- Job: in a delivery robot's wheel suspension, guide a coil spring's two seats and hold the stop that limits how far the wheel arm drops.
- Datum: the underside of a 3 mm steel deck; distances run downwards.
- An M8 bolt comes up through the part and a nut on the deck draws it tight. A washer 24 mm across lies under the lower end.
- The spring seats slide along it on bores of 12.8 mm.
- A rubber ring, bore 11.5 and 3 mm thick, grips the lower end and rests on the washer.
- The arm's underside is at 100 mm on a level floor. It tilts as it drops, and the edge that meets the ring first must stop after 28 mm.
- The arm passes the part through a slot 14 mm wide.
- Indoors, near wet floors.
- 6,000 a year.

The length follows from the stop: 100 mm to the arm, 28 mm of drop and 3 mm of rubber make 131 mm.

A stock tube of 12 x 1.5 mm suits every neighbour. It leaves 0.4 mm a side in the seats, so they slide and can rock, and it stretches the ring by 0.5 mm. The 9 mm bore clears the bolt by 0.5 mm a side.

The tube is clamped between deck and washer, so it must outlast the bolt's tension. Its section is 49 mm² against the M8 thread's 37 mm². In S355 it yields at about 17.5 kN, near the full preload of a class 8.8 bolt, so the nut must be tightened to less.

Sawing square to length is the only shaping needed. Tumbling takes off the burrs that would scrape the seats, and zinc plating keeps off rust from mopped floors.

The model, in FreeCAD:

```python
"""Guide tube. The droop bolt draws it tight under the deck; the spring's seats ride on it.

It is drawn upside down: z = 0 is the end at the deck. DECK_Z and DROOP_Z are heights over the floor, of the deck's underside and the rubber ring's top.
"""

import FreeCAD as App
import Part
from FreeCAD import Vector

UP = Vector(0, 0, 1)
DECK_Z = 160
TUBE_D = 12
TUBE_WALL = 1.5
DROOP_Z = 32
DROOP_RING = 3

TUBE_L = DECK_Z - DROOP_Z + DROOP_RING

tube = Part.makeCylinder(TUBE_D / 2, TUBE_L, Vector(0, 0, 0), UP)
bore = Part.makeCylinder(TUBE_D / 2 - TUBE_WALL, TUBE_L, Vector(0, 0, 0), UP)

result = tube.cut(bore)
Part.show(result)
```
